This is the lower half of a gripper's split body, and holds its pivots, control board and cable; 1,000 are needed a year. From the base's centre on the seam (X across, Y toward the fingers, this half at negative Z) it meets 4 mm h6 pivot pins, 30 long, at X ±7.3, Y 112.7 and X ±16.8, Y 96.25, links 21.3 wide centred on the seam, 3 mm dowels of the drive frame at X 0, Y 88 and 97.5, a board 34.2 wide from Y 15.5 to 68 with its top at Z -12 and 2.5 mm parts beneath, a 5 mm cable in a 6.4 mm sleeve at X -27, Y 53, Z -3, and M4 bracket screws, 6 deep, in both sides at X ±27, Y 16 and 36, Z -10. A knock can put 760 N on one pin's end; the other half is screwed on, and the body may be 130 long, 75 wide and 20 deep on this side. The shell also meets a 22 mm gearmotor on the centre line from Y 4.7, shields of 15 mm radius on the links round the outer pivots, a sensor board with its underside at Z -13.2 from Y 68.3 to 90.7, a 10 mm ring magnet on the link at X 16.8, Y 96.25, a 3 mm foam gasket at Y 79.4, 2 mm guide pins at X ±12.05, Y 104.48, the cable clamp's M2 screws at X -20.1, Y 47 and 59, and the other half's 3 mm dowel at X 22.5, Y 16 and M2.5 screws at X ±16.5, Y 10.5 and X ±20, Y 72.

The pivots must stay in line and the board needs a deep pocket, so I mill the shell from 6061-T6 plate, from both faces, then drill and tap the edges. It is 18 mm deep with a 2 mm floor. At the base the 4 mm chamfer outside has already cut in to Y 2 at the floor's depth, Z -16. A floor that started at Y 2.5, flush with the pocket above it, would leave only 0.5 / √2 = 0.35 mm of metal along some 16 mm. So it starts at Y 5, which leaves 3 / √2 = 2.1 mm and is still well short of the board at Y 15.5.

The cheeks lie 10.7 mm from the seam, 0.05 mm clear of the links. The pivot seats are reamed to 3.97 mm for a press fit. Each pin enters 4.3 mm and bears on 3.6 mm between the chamfers, so 760 N presses with 760 / (4 x 3.6) = 53 MPa.

The board rests on four ledges at Z -13.2, and the floor between them drops to Z -16, which leaves 2.8 mm for its parts. The main pocket is 35 mm wide. That leaves 9.5 mm side walls, enough for the M4 threads and the tap's run-on; between them the walls are hollowed for room beside the board.

Four M2.5 screws enter from the outer face, their heads sunk 3 mm. A round-bottomed notch in one edge takes the cable's sleeve.

The model, in build123d:

```python
"""Cable shell."""

from functools import cache
from math import acos, cos, degrees, radians, sin, tan
from build123d import *

DOWN = (Align.CENTER, Align.CENTER, Align.MAX)
LEAD = 0.3  # lead-in chamfer of bores and threads
INNER_PIVOT = Vector(7.3, 112.7)
SPREAD = Vector(9.5, -16.45)  # from an inner pivot or knuckle to the outer one
OUTER_PIVOT = INNER_PIVOT + SPREAD
COVER_PIVOT = INNER_PIVOT + SPREAD / 2
BODY_L, BODY_T, WAIST_W, HEAD_W, EDGE = 118, 36, 54, 65, 4
NOSE_R, CHEEK_R, NECK_R = 25, 15, 20
BASE_W, BASE_RISE, BASE_R = 24, 6.3, (10, 12)
SLOT_W, SLOT_END = 21.4, 90.4
POST_W, POST_FOOT = 7.4, 110.5
BRACKET_Y, BRACKET_PITCH, BRACKET_DEPTH = 16, 20, 6  # M4 threads for the tilting bracket
CABLE_Y = 53
CABLE_Z = -3
SKIN, BASE_WALL, ROOM_W, ROOM_TOP, ROOM_R = 2, 2.5, 35, 75.5, 3.2
MOTOR_BAY_W, MOTOR_BAY_TOP = 24.6, 11
BAY_X, BAYS = 22.5, {-1: [(21.5, 31.5)], 1: [(21.5, 31.5), (40.5, 62)]}
REACH_X, REACH_DEPTH, REACH_SPANS = 24, 6.5, {-1: (20, 41.5), 1: (20, 62)}  # room for a finger beside the plugs
SWING_R = 15.4  # room for the root shields
SHELL_SCREWS = [(s * x, y) for x, y in ((16.5, 10.5), (20, 72)) for s in (-1, 1)]
SHELL_SCREW_SINK = 3
SHELL_SCREW_BORE = 5.3
SHELL_SCREW_LEAD = 0.2
SHELL_SCREW_HOLE = 2.9
BOARD_THREAD = 3.5
SENSOR_THREAD = 3.4
CLAMP_THREAD = 5.5
SHELL_DOWEL = Vector(22.5, 16)
SEAT_DEPTH = 4.5
REAM_RELIEF = 0.6
SLIP, PRESS = 0.02, -0.02  # reamed over size where a pin slides in, under size where it is pressed
PIVOT_PRESS, GLUE_GAP = -0.03, 0.05  # the same for the h6 pivot pins, and for what is bonded
CLAMP_X = -20.1
CLAMP_PITCH = 12
CLAMP_SCREWS = [(CLAMP_X, CABLE_Y + s * CLAMP_PITCH / 2) for s in (-1, 1)]
GASKET_Y = 79.4
GASKET_T = 3
GASKET_SEAT = 2.5
HALF, CHEEK, FLOOR = BODY_T / 2, SLOT_W / 2, BODY_T / 2 - SKIN
PIN_D = 4
INNER_HUB_R = 4.5
MAGNET_D = 10
MAGNET_ROOM_D, PIVOT_BOSS_D = 12.4, 6.4  # the magnet turns in a groove of the cheek, round its pivot's seat
GUIDE_PIN_D = 2
GUIDE_PIN_SEAT = 3.2
HOUSING_DOWELS = {-1: (88, 97.5), 1: (97.5,)}
DOWEL_D = 3
BOARD_Z = -13.2
LEDGE_X, LEDGE_Y, LEDGE_R = 11.4, 62, 2.6
DEEP_FROM = 5  # the deep floor starts here, clear of the chamfer outside the base
BOARD_SCREWS = [(s * 14.1, y) for y in (18.8, 64.8) for s in (-1, 1)]
SENSOR_OUTLINE = [(12, 68.3), (17.1, 68.3), (17.1, 83), (23, 84.5), (23, 90.7), (7.5, 90.7), (7.5, 83), (12, 80.5)]
SENSOR_SCREWS = [(10, 87), (20.5, 87)]
OUTLET_WIRED = (1, 3, 4, 5, 6, 7, 8)  # the output connector's pins that carry a line; the cable's eight-pole plug can't enter their socket
SOCKETS = {"cable": (-14, 41.3, 8), "outlet": (-14, 29.1, len(OUTLET_WIRED)), "motor": (14, 33.3, 8), "lamp": (14, 48.4, 3), "sensor": (14, 56.9, 6), "chip": (14.5, 73.1, 6)}  # x, y, poles
TAIL_ROOM = (3.4, 8.6, 1.8)  # width, length and depth under the sensor socket's solder tails
BOOT_SLEEVE_D = 6.4


def toward(angle, length=1):
    """A step at an angle from +Y toward +X."""
    return Vector(sin(radians(angle)), cos(radians(angle))) * length


def both(*points):
    """Plan points, and their twins across the centre plane."""
    return [(s * p.X, p.Y) for p in points for s in (-1, 1)]


def bracket_holes(side):
    """Y and Z of the bracket's threads in one edge of a shell."""
    return [(BRACKET_Y + k * BRACKET_PITCH, side * BRACKET_PITCH / 2) for k in range(2 if side < 0 else 1)]


def bore(face, points, d, depth, lead=LEAD):
    """Flat-bottomed holes with a lead-in, sunk into the piece that is being built."""
    with Locations(face), Locations(*points):
        if lead:
            CounterSinkHole(d / 2, d / 2 + lead, depth, 90)
        else:
            Cylinder(d / 2, depth, align=DOWN, mode=Mode.SUBTRACT)


def thread(face, points, d, pitch, depth, pointed=False):
    """Blind threads at their major diameter, with the tap drill's run-on below."""
    core, run_on = d - pitch, depth + 1.6 * pitch
    bore(face, points, d, depth, min(LEAD, pitch / 2))
    bore(face, points, core, run_on, 0)
    if pointed:
        with Locations(face.offset(-run_on)), Locations(*points):
            Cone(0, core / 2, core / 2 * tan(radians(20)), align=DOWN, mode=Mode.SUBTRACT)


def level(z, up):
    """A face at height z that looks along +Z (up = 1) or -Z (up = -1)."""
    return Plane((0, 0, z), x_dir=(1, 0, 0), z_dir=(0, 0, up))


def flipped(points, up):
    """Plan points as they lie on level(z, up)."""
    return [(Vector(p).X, up * Vector(p).Y) for p in points]


@cache
def body_outline():
    head_y = BODY_L - NOSE_R
    cheek = Vector(HEAD_W / 2 - CHEEK_R, head_y)
    turn = 90 + degrees(acos((WAIST_W / 2 + NECK_R - cheek.X) / (CHEEK_R + NECK_R)))
    waist_end = (WAIST_W / 2, (cheek + toward(turn, CHEEK_R + NECK_R)).Y)
    with BuildSketch() as outline:
        with BuildLine():
            FilletPolyline((0, 0), (BASE_W / 2, 0), (WAIST_W / 2, BASE_RISE), waist_end, radius=list(BASE_R))
            RadiusArc(waist_end, cheek + toward(turn, CHEEK_R), NECK_R)
            RadiusArc(cheek + toward(turn, CHEEK_R), (HEAD_W / 2, head_y), -CHEEK_R)
            RadiusArc((HEAD_W / 2, head_y), (HEAD_W / 2 - NOSE_R, BODY_L), -NOSE_R)
            Polyline((HEAD_W / 2 - NOSE_R, BODY_L), (0, BODY_L), (0, 0))
        make_face()
        mirror(about=Plane.YZ)
    return outline.sketch


@cache
def head_room():
    """Where the links swing, between the cheeks."""
    with BuildSketch() as room:
        with Locations((0, SLOT_END)):
            Rectangle(2 * HEAD_W, BODY_L / 2, align=(Align.CENTER, Align.MIN))
        with Locations((0, ROOM_TOP - 2 * ROOM_R)):
            Rectangle(ROOM_W, BODY_L / 4, align=(Align.CENTER, Align.MIN))
        with Locations(*both(OUTER_PIVOT)):
            Circle(SWING_R)
        with BuildSketch(mode=Mode.SUBTRACT):
            with Locations((0, POST_FOOT)):
                Rectangle(POST_W, BODY_L - POST_FOOT, align=(Align.CENTER, Align.MIN))
            with Locations(*both(INNER_PIVOT)):
                Circle(INNER_HUB_R + 0.4, mode=Mode.SUBTRACT)
    return room.sketch


def rounded_room(walls):
    """An outline from the corners (x, y, radius) of its two side walls."""
    corners = walls[1] + [(-x, y, r) for x, y, r in reversed(walls[-1])]
    with BuildSketch() as room:
        Polygon(*[(x, y) for x, y, _ in corners], align=None)
        for x, y, r in corners:
            fillet(room.vertices().sort_by_distance((x, y))[0], r)
    return room.sketch


def bay_corners(s):
    """The bays between the bosses of the bracket's threads, in one side wall."""
    return [c for low, high in BAYS[s] for c in ((ROOM_W / 2, low, 1), (BAY_X, low, ROOM_R), (BAY_X, high, ROOM_R), (ROOM_W / 2, high, 1))]


@cache
def motor_room():
    """The pocket of the waist."""
    base = [(MOTOR_BAY_W / 2, BASE_WALL, ROOM_R), (MOTOR_BAY_W / 2, MOTOR_BAY_TOP, 2), (ROOM_W / 2, MOTOR_BAY_TOP + (ROOM_W - MOTOR_BAY_W) / 2, ROOM_R)]
    return rounded_room({s: base + bay_corners(s) + [(ROOM_W / 2, ROOM_TOP, ROOM_R)] for s in BAYS})


@cache
def deep_room():
    """The floor of the cable shell, between the four ledges that carry the board."""
    base = [(LEDGE_X, DEEP_FROM, ROOM_R), (LEDGE_X, BAYS[1][0][0], LEDGE_R)]
    head = [(LEDGE_X, LEDGE_Y, LEDGE_R), (LEDGE_X, ROOM_TOP, ROOM_R)]
    return rounded_room({1: base + bay_corners(1)[1:-1] + head, -1: base + bay_corners(-1)[1:] + [(ROOM_W / 2, LEDGE_Y, ROOM_R)] + head})


@cache
def reach_room():
    """The upper part of the cable shell's pocket, widened beside the plugs."""
    with BuildSketch() as room:
        for s, (low, high) in REACH_SPANS.items():
            with Locations((s * (REACH_X + LEDGE_X) / 2, (low + high) / 2)):
                RectangleRounded(REACH_X - LEDGE_X, high - low, ROOM_R)
    return room.sketch


@cache
def gasket_groove():
    with BuildSketch() as groove:
        with Locations((0, GASKET_Y)):
            SlotOverall(ROOM_W - 0.1, GASKET_T + 0.2)
    return groove.sketch


@cache
def sensor_room():
    """The sensor board's pocket, and the magnet's groove beside it."""
    with BuildSketch() as room:
        add(sensor_outline())
        with Locations(OUTER_PIVOT):
            Circle(MAGNET_ROOM_D / 2)
            Rectangle(MAGNET_ROOM_D, MAGNET_D, align=(Align.CENTER, Align.MAX))
        offset(amount=0.38)
        with Locations(OUTER_PIVOT):
            Circle(PIVOT_BOSS_D / 2, mode=Mode.SUBTRACT)
    return room.sketch


@cache
def tail_room():
    with BuildSketch() as room:
        with Locations(SOCKETS["chip"][:2]):
            SlotOverall(TAIL_ROOM[1], TAIL_ROOM[0], rotation=90)
    return room.sketch


def edge_face(s):
    """The narrow face at X = s * WAIST_W / 2."""
    return Plane((s * WAIST_W / 2, 0, 0), x_dir=(0, 1, 0), z_dir=(s, 0, 0))


def shell_blank(side, play):
    """What both shells share. side: -1 below the seam, 1 above; play: how much larger the pivots' seats are reamed."""
    cheek = level(side * CHEEK, -side)
    with BuildPart() as shell:
        extrude(body_outline(), HALF, dir=(0, 0, side))
        chamfer(shell.faces().sort_by(Axis.Z)[-1 if side > 0 else 0].edges(), EDGE)
        extrude(head_room(), CHEEK, dir=(0, 0, side), mode=Mode.SUBTRACT)
        bore(cheek, flipped(both(INNER_PIVOT, OUTER_PIVOT), -side), PIN_D + play, SEAT_DEPTH + REAM_RELIEF)
        bore(cheek, flipped(both(COVER_PIVOT), -side), GUIDE_PIN_D + GLUE_GAP, GUIDE_PIN_SEAT)
        bore(cheek, flipped([(0, y) for y in HOUSING_DOWELS[side]], -side), DOWEL_D + SLIP, SEAT_DEPTH + REAM_RELIEF)
        extrude(gasket_groove(), CHEEK + GASKET_SEAT, dir=(0, 0, side), mode=Mode.SUBTRACT)
        for s in (-1, 1):
            thread(edge_face(s), [(y, s * z) for y, z in bracket_holes(side)], 4, 0.7, BRACKET_DEPTH, pointed=True)
    return shell.part


def sensor_outline():
    with BuildSketch() as outline:
        Polygon(*SENSOR_OUTLINE, align=None)
        fillet(outline.vertices(), 1.5)
    return outline.sketch


with BuildPart() as shell:
    add(shell_blank(-1, PIVOT_PRESS))
    extrude(motor_room(), -BOARD_Z, dir=(0, 0, -1), mode=Mode.SUBTRACT)
    extrude(deep_room(), FLOOR, dir=(0, 0, -1), mode=Mode.SUBTRACT)
    extrude(reach_room(), REACH_DEPTH, dir=(0, 0, -1), mode=Mode.SUBTRACT)
    bore(level(0, 1), [SHELL_DOWEL], DOWEL_D + PRESS, SEAT_DEPTH + REAM_RELIEF)
    extrude(sensor_room(), -BOARD_Z, dir=(0, 0, -1), mode=Mode.SUBTRACT)
    extrude(tail_room(), TAIL_ROOM[2] - BOARD_Z, dir=(0, 0, -1), mode=Mode.SUBTRACT)
    thread(level(BOARD_Z, 1), BOARD_SCREWS, 2.5, 0.45, BOARD_THREAD)
    thread(level(BOARD_Z, 1), SENSOR_SCREWS, 1.6, 0.35, SENSOR_THREAD)
    thread(level(0, 1), CLAMP_SCREWS, 2, 0.4, CLAMP_THREAD, pointed=True)
    bore(level(0, 1), SHELL_SCREWS, SHELL_SCREW_HOLE, HALF)
    bore(level(-HALF, -1), flipped(SHELL_SCREWS, -1), SHELL_SCREW_BORE, SHELL_SCREW_SINK, SHELL_SCREW_LEAD)
    with BuildSketch(Plane.YZ.offset(-WAIST_W / 2)):
        SlotCenterPoint((CABLE_Y, 0), (CABLE_Y, CABLE_Z), BOOT_SLEEVE_D)
    extrude(amount=(WAIST_W - ROOM_W) / 2 + 1, mode=Mode.SUBTRACT)

result = shell.part
```
